People work beside a slide whose ball screw turns under a travelling plate. Two identical halves, one turned round, must enclose the screw along its length.

Sizes are from the plate's underside and the screw's vertical middle plane.
- The screw is Ø12, with its axis 15.5 down, between end blocks 683 apart and 58 wide.
- A fixed nut bracket passes along inside: its head is 54 wide and reaches 30.5 down. A neck 4 wide leads out below to a foot that starts 36.5 down.
- Fixed guide blocks pass along outside, no nearer than 30 from the middle and 6.5 down.
- Each half is held by five M3 threads, 160 apart and centred, 34 from the middle. Ledges on the plate begin at 38.
- Fixed inductive switches, 35 down with a range of 4 mm, sense steel only. They must see the guard above them and lose it at its ends.
- Openings to ISO 13857.
- 2,000 a year.

The switches decide the material: they see only steel. Galvanised sheet of 1 mm needs no paint, and two bends turn it into a Z section.

The upper flange lies under the plate and ends at 37.5 mm, just short of the ledge. The wall stands with its inner face at 28 mm, 1 mm clear of the nut bracket's head, and its outer face at 29 mm, 1 mm clear of the guide blocks. The floor's inner face is 31.5 mm down, again 1 mm clear, and its outer face 32.5 mm down. That puts it 2.5 mm above the switches, well inside their range, and 4 mm above the bracket's foot.

Each floor stops 3 mm from the middle, so the pair leaves a slit of 6 mm for the 4 mm neck. ISO 13857 asks for 10 mm from such a slit to the danger, and the screw's surface lies 10 mm above the floor.

The length is 682 mm, 0.5 mm short of each block. Its square-cut ends are also the edges that trip the switches.

The model, in FreeCAD:

```python
"""Screw guard."""

import math

import FreeCAD as App
import Part
from FreeCAD import Vector

RAIL_Y = 65
RAIL_HALF = [(17, 0), (17, 8), (12.5, 12.5), (12.5, 17), (17, 21), (17, 24.5), (13, 29)]
STROKE = 600
LEDGE_Y = RAIL_Y - RAIL_HALF[0][0]
LEDGE_W = 10
DRIVE_W = 58
BUFFER_L = 25
OVERTRAVEL = 4
END_BLOCK_X = -230
NUT_X = END_BLOCK_X + BUFFER_L + OVERTRAVEL + STROKE
NUT_BRACKET_T = 25
FIXED_BLOCK_X = NUT_X + NUT_BRACKET_T + OVERTRAVEL + BUFFER_L
TROUGH_T = 1
TROUGH_H = 32.5
TROUGH_SLIT = 6
TROUGH_PLAY = 0.5
TROUGH_SCREW_Y = 34
TROUGH_EDGE = LEDGE_Y - LEDGE_W - TROUGH_PLAY
SCREW_GUARD = dict(start=END_BLOCK_X + TROUGH_PLAY, end=FIXED_BLOCK_X - TROUGH_PLAY, screws=5, pitch=160)
METRIC = {2: (0.4, 2.4, 3.8, 1.5, 4.5), 2.5: (0.45, 2.9, 4.5, 2, 5), 3: (0.5, 3.4, 5.5, 2.5, 6), 4: (0.7, 4.5, 7, 3, 8),
          5: (0.8, 5.5, 8.5, 4, 10), 6: (1, 6.6, 10, 5, 11), 8: (1.25, 9, 13, 6, 14)}
CLEAR = {d: row[1] for d, row in METRIC.items()}


def outline(points, x):
    """A face through the (y, z) points at x; a third number rounds that square corner."""
    corners = [Vector(x, p[0], p[1]) for p in points]
    spans = []
    for i, corner in enumerate(corners):
        if len(points[i]) == 3:
            radius = points[i][2]
            back = (corners[i - 1] - corner).normalize()
            ahead = (corners[(i + 1) % len(corners)] - corner).normalize()
            middle = corner + (back + ahead) * (radius * (1 - math.sqrt(0.5)))
            spans.append((corner + back * radius, middle, corner + ahead * radius))
        else:
            spans.append((corner,))
    edges = []
    for i, span in enumerate(spans):
        edges.append(Part.LineSegment(spans[i - 1][-1], span[0]).toShape())
        if len(span) == 3:
            edges.append(Part.Arc(*span).toShape())
    return Part.Face(Part.Wire(edges))


def trough_holes(g):
    return [((k - (g["screws"] - 1) / 2) * g["pitch"], TROUGH_SCREW_Y) for k in range(g["screws"])]


g = SCREW_GUARD

t, wall, slit = TROUGH_T, DRIVE_W / 2, TROUGH_SLIT / 2
section = [(TROUGH_EDGE, 0), (wall - t, 0, 2 * t), (wall - t, t - TROUGH_H, t), (slit, t - TROUGH_H), (slit, -TROUGH_H), (wall, -TROUGH_H, 2 * t), (wall, -t, t), (TROUGH_EDGE, -t)]
length = g["end"] - g["start"]
part = outline(section, -length / 2).extrude(Vector(length, 0, 0))
holes = [Part.makeCylinder(CLEAR[3] / 2, 3 * t, Vector(x, y, -2 * t)) for x, y in trough_holes(g)]
part = part.cut(Part.makeCompound(holes))

result = part
Part.show(result)
```
